Each clockwise rotor of our drone (seen from above) has two folding blades; we need 600 a year. Measure from the blade's pivot, which is 38 mm from the shaft.

The blade turns on a 7.94 mm bush, between washers 8 mm apart, in a hub 24 mm wide. The hub's stop stands 12.2 mm behind the pivot, and the blade must swing 90 degrees each way past it. A metal eye, 3.04 mm thick, is built into the root and takes the pull to the bush. It is 19 mm across at the pivot and tapers to a 14 mm round end centred 12 mm out. It has a 5 mm hole at 13.4 mm and a 2 mm one at 7.5 mm.

Neighbouring shafts are 800 mm apart. A rotor must lift 64 N at about 2,800 rpm and run up to 4,000 rpm. Blades meet spray, sun and the odd stalk.

The lift wants as large a disc as the neighbours allow. A reach of 332 mm gives 740 mm across and leaves 60 mm between discs.

A twisted, cambered blade suits moulding, and every copy comes out alike, which helps balance. I use PA6 with 30% glass for stiffness. The pitch falls from 23 degrees inboard to 8 at the tip, so most of the blade advances the same 330 mm a turn. The chord is 65 mm at its widest and 26 mm near the tip. Thickness falls from 4.5 to 2 mm, which keeps the mass near the root.

The root is an 8 mm tang moulded round the eye. Its own hole is 10 mm, so the nylon never bears on the bush. The heel is round at 12 mm radius, to swing past the stop. A flat 0.6 mm deep on it takes the gate, whose stub then stays clear as well.

The model, in CadQuery:

```python
"""Blade CW."""

import math
import cadquery as cq

HUB_W = 24
PIVOT_R = 38
TANG_T = 8
TANG_L = 14
EYE_T, EYE_D, EYE_REACH, EYE_TIP_D, EYE_SEAT_D = 3.04, 19, 12, 14, 10  # the metal eye moulded into each blade's tang
EYE_KEY_X, EYE_KEY_D, EYE_PIN_X, EYE_PIN_D = 13.4, 5, 7.5, 2
HEEL_FLAT = 0.6  # sinks the gate's stub, so that the heel swings free of the hub's stop
HEEL_X = HEEL_FLAT - HUB_W / 2
BLADE_ROWS = [  # 330 mm pitch
    (52, 11.8, 11.8, 0, 7.7, 1), (56, 13, 14, 2, 7.1, 0.85), (61, 14.3, 21, 7, 6.3, 0.6), (67, 15.5, 30, 13, 5.8, 0.35),
    (74, 16.2, 35.5, 18, 5.4, 0.15), (83, 16.6, 38.8, 21, 5, 0), (96, 17, 40.8, 23, 4.6, 0), (115, 17.4, 42.4, 23, 4.5, 0),
    (140, 17.3, 42.3, 20.6, 4.4, 0), (170, 16.8, 39.6, 17.2, 4.2, 0), (205, 16, 35.4, 14.4, 4, 0), (245, 14.7, 29.8, 12.1, 3.6, 0),
    (285, 13.4, 24.5, 10.4, 3.2, 0), (318, 12.4, 20, 9.4, 2.8, 0), (342, 11.7, 16.8, 8.7, 2.5, 0), (356, 11.3, 15, 8.4, 2.3, 0),
    (364, 10.2, 14, 8.2, 2.2, 0), (368, 7, 13.4, 8.1, 2.1, 0), (370, 2.5, 12.6, 8.1, 2, 0)]
CAMBER = 0.04


def polar(r, angle):
    return r * math.cos(math.radians(angle)), r * math.sin(math.radians(angle))


def camber_line(row, u, hand):
    """A point of a blade section's middle line: u is 1 at the leading edge and -1 at the trailing edge."""
    r, lead, trail, angle, thick, full = row
    y = (lead - trail) / 2 + u * (lead + trail) / 2
    return cq.Vector(r - PIVOT_R, hand * y, y * math.tan(math.radians(angle)) + CAMBER * (1 - full) * (lead + trail) * (1 - u * u))


def eye_outline():
    lean = math.degrees(math.acos((EYE_D - EYE_TIP_D) / 2 / EYE_REACH))
    (ax, ay), (bx, by) = polar(EYE_D / 2, lean), polar(EYE_TIP_D / 2, lean)
    return (
        cq.Workplane("XY")
        .moveTo(ax, ay)
        .threePointArc((-EYE_D / 2, 0), (ax, -ay))
        .lineTo(EYE_REACH + bx, -by)
        .threePointArc((EYE_REACH + EYE_TIP_D / 2, 0), (EYE_REACH + bx, by))
        .close()
        .moveTo(EYE_KEY_X, 0)
        .circle(EYE_KEY_D / 2)
    )


def blade_form(hand):
    """A blade along +x from its pivot; hand is 1 if it turns anticlockwise, seen from above."""
    sections = []
    for row in BLADE_ROWS:
        thick, full = row[4:]
        points = []
        for k in range(24):
            u, v = polar(1, 15 * k - 90)
            half = thick / 2 * math.copysign(abs(v) ** (0.85 - 0.45 * full), v) * (1 + 0.35 * (1 - full) * u) / (1 + 0.06 * (1 - full))
            points.append(camber_line(row, u, hand) + cq.Vector(0, 0, half))
        edge = cq.Edge.makeSpline(points, periodic=True, parameters=list(range(25)))
        sections.append(cq.Wire.assembleEdges([edge]))
    heel = cq.Workplane("XY").box(TANG_L, HUB_W, TANG_T).translate((HEEL_X - TANG_L / 2, 0, 0))
    holes = (
        cq.Workplane("XY")
        .circle(EYE_SEAT_D / 2)
        .moveTo(EYE_PIN_X, 0)
        .circle(EYE_PIN_D / 2)
        .extrude(TANG_T / 2, both=True)
    )
    tang = (
        cq.Workplane("XY")
        .circle(HUB_W / 2)
        .extrude(TANG_T / 2, both=True)
        .union(cq.Workplane("XY").box(TANG_L, HUB_W, TANG_T, centered=(False, True, True)))
        .cut(heel)
        .cut(holes)
    )
    return (
        cq.Workplane(obj=cq.Solid.makeLoft(sections))
        .union(tang)
        .cut(eye_outline().extrude(EYE_T / 2, both=True))
    )


result = blade_form(-1)
```
